This piece is the fixed foot of a robot arm: it joins the first joint to a mounting plate and lets the supply cable in. Heights count from the plate.

- Plate: four M8 cap screws (head 13 mm) on a 170 mm circle at 45° and every 90°; two 8 mm dowels on that circle at 0° and 180°, 6 mm proud, their distance not exact.
- Joint: seats at height 38 mm on a 150 mm face, with a 119.85 mm spigot 5 mm long. Ten M6 screws on a 134 mm circle enter 12.5 mm. A radial M3 screw, 3 mm below the face and midway between two of them, fixes the angle. The whole pattern may be turned.
- Cable: an M16 × 1.5 gland at 0°, 23.1 mm over its corners. Its earth core needs an M3 screw inside.
- Bending up to 330 N m. Indoors, splashes.
- 3,000 a year.

Everything here is round about one axis, so I turn it from thick 6061-T6 tube, mill the rest and anodise all but the earth screw's seat.

The top ring is 18.3 mm thick, enough for M6 threads 14.2 deep with their 16.2 mm drillings. Below it the bore opens from 120 to 136 mm, which leaves a 7 mm wall, room for wires and a step for the earth screw. The most loaded M6 screw sees 4 × 330 / (10 × 0.134) = 1.0 kN.

A cone leads from the barrel to the 190 mm foot. Scoops 18 mm wide sink the bolt heads onto 8 mm of foot.

One dowel gets a round hole. The other gets a slot 9 × 8.02, which takes up the error in their distance.

The gland's 24 mm spot face reaches to 2 mm under the top. It would cut the M3 screw's seat at 0°, so the joint's pattern is turned by one pitch, 36°.

The part in FreeCAD (millimetres):

```python
"""Base bracket."""

import math
import FreeCAD as App
import Part
from FreeCAD import Vector

SHOULDER_HEIGHT = 127.3
EDGE = 0.5
PITCH = {2: 0.4, 2.5: 0.45, 3: 0.5, 4: 0.7, 5: 0.8, 6: 1, 8: 1.25, 16: 1.5}
KEYHOLE = {  # thread: wide end, slot, twist, rim, gap for the spanner, screw length, thread depth, depth of the port's ring
    3: (6.8, 3.4, 8, 2.5, 4.5, 10, 8.2, 10.2),
    4: (8.5, 4.5, 9, 3, 5, 12, 10.2, 12.7),
    6: (12, 6.6, 10, 3.5, 6.5, 16, 14.2, 17.3),
}
COUPLING_SCREWS = 10
ALIGN_BACK = 3  # alignment screw behind the face
ALIGN_SPOT = 8
ALIGN_SINK = 0.8


class Coupling:
    """Ten hexagon screws in a port, and the keyhole rim that twists under their heads. z = 0 is the port's face, +x the alignment screw."""

    def __init__(self, rim_d, circle, pilot, m):
        self.rim_d, self.circle, self.pilot, self.m = rim_d, circle, pilot, m
        self.depth, self.ring = KEYHOLE[m][-2:]
        self.angles = [(k + 0.5) * 360 / COUPLING_SCREWS for k in range(COUPLING_SCREWS)]


LARGE_SEAM = Coupling(rim_d=150, circle=134, pilot=120, m=6)
LARGE_OUT = 89.3  # output face
FOOT_D, FOOT, FOOT_CONE, FOOT_CIRCLE, FOOT_HOLE, FOOT_SCOOP = 190, 8, 20, 170, 8.5, 18
FOOT_ANGLES = (45, 135, 225, 315)
DOWEL = 8
BRACKET = SHOULDER_HEIGHT - LARGE_OUT
BRACKET_ALIGN = 36
DOWEL_SLOT = (DOWEL + 1, DOWEL + 0.02)  # long, wide: under the gland, it takes up the scatter of the two dowels' distance
GLAND_Z = 24
GLAND_SEAT = 73
GLAND_SPOT = 24
EARTH_R = 64
EARTH_ANGLE = -72
EARTH_THREAD = 6.5
X = Vector(1, 0, 0)
UP = Vector(0, 0, 1)
DOWN = Vector(0, 0, -1)


def polar(r, angle, z=0):
    return Vector(r * math.cos(math.radians(angle)), r * math.sin(math.radians(angle)), z)


def lands(z, *steps, bore=False, edge=EDGE):
    """An outline of (diameter, z) from z upward through steps of (diameter, up to z), with a lead-in on each corner that stands out."""
    way, points = (-1 if bore else 1), []
    for k, (d, end) in enumerate(steps):
        first, last = (min(edge, 0.3 * way * (d - steps[n][0])) if 0 <= n < len(steps) else edge for n in (k - 1, k + 1))
        points += [(d - 2 * way * first, z), (d, z + first)] if first > 0 else [(d, z)]
        points += [(d, end - last), (d - 2 * way * last, end)] if last > 0 else [(d, end)]
        z = end
    return points


def half_section(outside, inside):
    """The face that revolves into a round piece."""
    points = [Vector(-d / 2, 0, z) for d, z in inside + outside[::-1]]
    return Part.Face(Part.makePolygon(points + points[:1]))


def slot(length, width, height):
    """A round-ended slot along x, centred on the origin, from z = 0 upward."""
    r = width / 2
    x = length / 2 - r
    outline = [
        Part.LineSegment(Vector(-x, -r, 0), Vector(x, -r, 0)),
        Part.Arc(Vector(x, -r, 0), Vector(x + r, 0, 0), Vector(x, r, 0)),
        Part.LineSegment(Vector(x, r, 0), Vector(-x, r, 0)),
        Part.Arc(Vector(-x, r, 0), Vector(-x - r, 0, 0), Vector(-x, -r, 0)),
    ]
    return Part.Face(Part.Wire([c.toShape() for c in outline])).extrude(UP * height)


def tapped(m, depth, place, way=DOWN):
    """A thread at that place, with the tap drill two pitches deeper."""
    return [Part.makeCylinder(m / 2, depth, place, way),
            Part.makeCylinder((m - PITCH[m]) / 2, depth + 2 * PITCH[m], place, way)]


def coupling_holes(c, face, outside):
    """The ten threads and the alignment screw's seat of a port whose face lies at that placement."""
    holes = []
    for a in c.angles:
        holes += tapped(c.m, c.depth, polar(c.circle / 2, a))
    seat = Vector(outside / 2 - ALIGN_SINK, 0, -ALIGN_BACK)
    holes.append(Part.makeCylinder(ALIGN_SPOT / 2, 10, seat, X))
    holes.append(Part.makeCylinder(1.5, (outside - c.pilot) / 2 + 1, seat, -X))
    return [hole.transformed(face.toMatrix()) for hole in holes]


def bracket_outline():
    d = LARGE_SEAM.rim_d
    return ([(FOOT_D - 1, 0), (FOOT_D, EDGE), (FOOT_D, FOOT + 1), (d, FOOT_CONE), (d, BRACKET - EDGE), (d - 1, BRACKET)],
            lands(0, (d - 14, BRACKET - LARGE_SEAM.ring - 1), (LARGE_SEAM.pilot, BRACKET), bore=True))


BRACKET_COUPLING = App.Placement(Vector(0, 0, BRACKET), App.Rotation(UP, BRACKET_ALIGN))
EARTH_SEAT = polar(EARTH_R, EARTH_ANGLE, BRACKET - LARGE_SEAM.ring - 1)
GLAND_PLACE = Vector(GLAND_SEAT, 0, GLAND_Z)

bracket = half_section(*bracket_outline()).revolve(Vector(0, 0, 0), UP, 360)

cuts = []
scoop = slot(20 + FOOT_SCOOP, FOOT_SCOOP, FOOT_CONE).translated(Vector(FOOT_CIRCLE / 2 + 10, 0, FOOT))
for a in FOOT_ANGLES:
    cuts.append(scoop.rotated(Vector(0, 0, 0), UP, a))
    cuts.append(Part.makeCylinder(FOOT_HOLE / 2, FOOT_CONE, polar(FOOT_CIRCLE / 2, a)))
cuts.append(Part.makeCylinder(DOWEL / 2, FOOT_CONE, Vector(-FOOT_CIRCLE / 2, 0, 0)))
cuts.append(slot(*DOWEL_SLOT, FOOT_CONE).translated(Vector(FOOT_CIRCLE / 2, 0, 0)))
cuts += coupling_holes(LARGE_SEAM, BRACKET_COUPLING, LARGE_SEAM.rim_d)
cuts += tapped(3, EARTH_THREAD, EARTH_SEAT, UP)
cuts.append(Part.makeCylinder(GLAND_SPOT / 2, 25, GLAND_PLACE, X))
cuts.append(Part.makeCylinder(8, 16, GLAND_PLACE, -X))  # M16 x 1.5

for tool in cuts:
    bracket = bracket.cut(tool)

result = bracket.removeSplitter()
Part.show(result)
```
